- The moving half of a globe valve's seal, pushed down by a turning stem and lifted by it.
- Datum: the plane of the seat's top edge with the valve shut; up positive.
- Seat: brass bevel, 30° to the axis, 42.4 mm at the top and 40 mm at the bore.
- Stem: button 22 mm across and 4.5 mm thick, domed below, its lowest point at +3. It must turn freely while the disc stands still.
- Retaining nut: M24 × 1.5 spigot, 8.7 mm long; its head bears at +16.5. It is tightened to 30 N m, so the disc needs a hold for a spanner.
- Room: it enters through a 48.5 mm bore.
- Thrust up to 7 kN; 10 bar from below.
- Water (not for drinking), oil, air and steam to 120 °C.
- 20,000 needed yearly.

With steam at 120 °C and a brass seat, I make the disc of brass too, C360 turned from bar. The seating cone is cut last, in one pass, after the flats are milled.

The cone has the seat's own 30° angle. It carries on to a 44 mm rim, which covers the 42.4 mm seat and still passes the 48.5 mm bore with 2.25 mm a side. At 7 kN the bevel bears 7,000 / 155 = 45 MPa, measured on its area across the axis.

The button pushes in the middle, so the floor there is thickest: 9 mm at the crown, against about 7.8 mm at the socket's wall. The socket is threaded 11 mm deep, more than the nut's spigot needs, and then runs on at 22.5 mm to the floor, so the button turns freely. Two flats, 30 mm across and 10 mm high, take the spanner and leave 3 mm of wall outside the thread.

The part in FreeCAD (millimetres):

```python
"""Disc. A seating cone, with spanner flats and a threaded socket in which the stem's button swivels."""

import FreeCAD as App
import Part
from FreeCAD import Vector
from math import radians, tan

LEAD_IN, CHAMFER = 1, 0.5  # rise of the rim's top face toward the boss; chamfer on edges
FINE_PITCH = 1.5
SEAT_TOP_D = 42.4
SEAT_ANGLE = 30
DISC_D, DISC_NOSE, DISC_RIM = 44, 3, 4
DISC_CROWN, DISC_CROWN_D = 3, 12  # stiffens the floor under the stem
DISC_BOSS_D, DISC_TOP, DISC_FILLET = 34, 16.5, 1.5
DISC_AF, DISC_FLATS = 30, 10  # two flats hold it against its nut
SOCKET_D, SOCKET_FLOOR, SOCKET_THREAD = 24, 3, 11  # M24 x 1.5
SEAT_SLOPE = tan(radians(SEAT_ANGLE))


def threaded_mouth(d, minor, thread, bore):
    """Half section of a female thread that opens upward at z = 0, with its lead-in and run-out."""
    return [(0, 0), (d / 2 + CHAMFER, 0), (d / 2, -CHAMFER), (d / 2, -thread), (minor / 2, -thread), (minor / 2, -bore), (0, -bore)]


def turned(section, z=0):
    """Solid of revolution about the Z axis from a half section of (radius, height) points, raised by z."""
    points = [Vector(r, 0, h + z) for r, h in section]
    face = Part.Face(Part.makePolygon(points + points[:1]))
    return face.revolve(Vector(0, 0, 0), Vector(0, 0, 1), 360)


seat, rim, boss = SEAT_TOP_D / 2, DISC_D / 2, DISC_BOSS_D / 2
disc = turned([
    (0, -DISC_NOSE - DISC_CROWN), (DISC_CROWN_D / 2, -DISC_NOSE - DISC_CROWN),
    (seat - DISC_NOSE * SEAT_SLOPE, -DISC_NOSE), (rim, (rim - seat) / SEAT_SLOPE), (rim, DISC_RIM),
    (boss, DISC_RIM + LEAD_IN), (boss, DISC_TOP - CHAMFER), (boss - CHAMFER, DISC_TOP), (0, DISC_TOP),
])
boss_foot = [e for e in disc.Edges if all(abs(v.Z - DISC_RIM - LEAD_IN) < 1e-5 for v in e.Vertexes)]
disc = disc.makeFillet(DISC_FILLET, boss_foot)

socket = turned(threaded_mouth(SOCKET_D, SOCKET_D - FINE_PITCH, SOCKET_THREAD, DISC_TOP - SOCKET_FLOOR), DISC_TOP)

flats_z = DISC_TOP - DISC_FLATS
flats = Part.makeCylinder(DISC_D, DISC_FLATS, Vector(0, 0, flats_z)).cut(
    Part.makeBox(DISC_D, DISC_AF, DISC_FLATS, Vector(-DISC_D / 2, -DISC_AF / 2, flats_z))
)

result = disc.cut(socket).cut(flats)
Part.show(result)
```
